The foot of a walking robot hangs on a cross-shaped ankle joint and is tilted by two push rods behind it. Design the piece that joins both to the foot's force sensor. Take the ankle's centre as the datum.

The sensor's top face lies 55.6 mm below; it is 70 mm across, centred 10 mm behind the datum, with four M6 threads on a 58 mm circle at 45°. The cross is 28 mm long, fore and aft, and an 8 mm pin through it lets the foot roll in plain bushes, 10 mm outside and 10 mm long. The shin's fork straddles the cross with its tines 24.2 mm apart, and the foot pitches 42° up and 87° down. The rods end in M12 ball studs, 45 mm behind the datum and 17 mm below. Their 20 mm flanges face each other and seat 10 mm either side of the middle. Each rod gives 4 kN. 200 a year.

Two lugs, one ahead of the cross and one behind, hold the roll pin's bushes. They stand 0.1 mm off the cross, are 9.9 mm thick, and are 20 mm wide, so they pass between the fork's tines as the foot pitches.

The rods share one post at the heel. It is 20 mm thick, with a single M12 thread through it for both studs, relieved at each face so that the flanges seat fully. Beside the thread about 155 mm² remain, so 8 kN pull with 51 MPa.

Those 8 kN act 45 mm behind the ankle and load the sensor's joint with 360 N m. With screws 20.5 mm from the middle, each takes 360 / (4 × 0.0205) = 4.4 kN, or 218 MPa in an M6. The base is 10 mm thick, and a rib 20 mm wide ties post and lugs together under the cross.

It is milled from solid 7075: from below, above, both sides and the front. As it is symmetrical, one part serves both feet.

The model, in CadQuery:

```python
"""Foot bracket. Two lugs for the roll pin and the heel post for the rods. Its origin is the ankle."""

import math
import cadquery as cq

HIP_Z = 960
LEG_LEAN = 2.2
HIP_PITCH_DROP = 145
THIGH, SHIN = 375, 350
ANKLE_Z = HIP_Z - (HIP_PITCH_DROP + THIGH + SHIN) * math.cos(math.radians(LEG_LEAN))
END_PLAY = 0.1
CLEARANCE = {2: 2.4, 2.5: 2.9, 3: 3.4, 4: 4.5, 5: 5.5, 6: 6.6, 8: 9, 12: 13.5}
HEAD = {2: 3.8, 2.5: 4.5, 3: 5.5, 4: 7, 5: 8.5, 6: 10, 8: 13}  # ISO 4762, grade 12.9; every thread in metal takes threadlocker
BOTH = (1, -1)

SOLE = 5
BALL_FLANGE, BALL_M = 20, 12
SPINE_HALF = 10
HEEL = (45, -17)
CROSS_LONG = 14
ANKLE_ROLL_PIN = 8
FOOT_PLATE, FOOT_SENSOR, FOOT_SENSOR_D = 10, 20, 70
FOOT_BASE = SOLE + FOOT_PLATE + FOOT_SENSOR
FOOT_SENSOR_Y = 10


def upright(plane, u, v, r, foot):
    """A profile with a round top about (u, v) and straight sides down to the foot."""
    return (
        plane.moveTo(u - r, v)
        .lineTo(u - r, foot)
        .lineTo(u + r, foot)
        .lineTo(u + r, v)
        .threePointArc((u, v + r), (u - r, v))
        .close()
    )


base, post = FOOT_BASE - ANKLE_Z, BALL_FLANGE / 2
top = base + 10

# Base plate, wrapped round the sensor and the heel
front_r, heel_r, heel_y = FOOT_SENSOR_D / 2 + 1, 16, HEEL[0] - 2
lean = math.asin((front_r - heel_r) / (heel_y - FOOT_SENSOR_Y))
c, s = math.cos(lean), math.sin(lean)
part = (
    cq.Workplane("XY", origin=(0, 0, base))
    .moveTo(front_r * c, FOOT_SENSOR_Y + front_r * s)
    .lineTo(heel_r * c, heel_y + heel_r * s)
    .threePointArc((0, heel_y + heel_r), (-heel_r * c, heel_y + heel_r * s))
    .lineTo(-front_r * c, FOOT_SENSOR_Y + front_r * s)
    .threePointArc((0, FOOT_SENSOR_Y - front_r), (front_r * c, FOOT_SENSOR_Y + front_r * s))
    .close()
    .extrude(10)
)

# Lugs for the roll pin
for side in BOTH:
    plane = cq.Workplane("XZ", origin=(0, side * (CROSS_LONG + END_PLAY), 0))
    part = part.union(upright(plane, 0, 0, 10, top).extrude(-side * (10 - END_PLAY)))

# Heel post and the spine that joins it to the lugs
part = part.union(upright(cq.Workplane("YZ"), *HEEL, post, top).extrude(SPINE_HALF, both=True))
part = part.union(
    cq.Workplane("XY", origin=(-SPINE_HALF, -CROSS_LONG - 1, top))
    .box(2 * SPINE_HALF, HEEL[0] + CROSS_LONG + 1, -27 - top, centered=False)
)

part = part.cut(cq.Workplane("XZ").circle((ANKLE_ROLL_PIN + 2) / 2).extrude(30, both=True))

# One thread for two ball studs, relieved for their run-outs
part = part.cut(cq.Workplane("YZ").center(*HEEL).circle(BALL_M / 2).extrude(SPINE_HALF, both=True))
for side in BOTH:
    part = part.cut(
        cq.Workplane("YZ", origin=(side * SPINE_HALF, 0, 0))
        .center(*HEEL)
        .circle(CLEARANCE[BALL_M] / 2)
        .extrude(-side * 1.5)
    )

# Sensor screws
screws = (
    cq.Workplane("XY", origin=(0, FOOT_SENSOR_Y, base))
    .polarArray(58 / 2, 45, 360, 4)
    .circle(CLEARANCE[6] / 2)
    .extrude(10)
)
heads = (
    cq.Workplane("XY", origin=(0, FOOT_SENSOR_Y, base + 4))
    .polarArray(58 / 2, 45, 360, 4)
    .circle((HEAD[6] + 1) / 2)
    .extrude(6)
)
part = part.cut(screws).cut(heads)

result = part
```
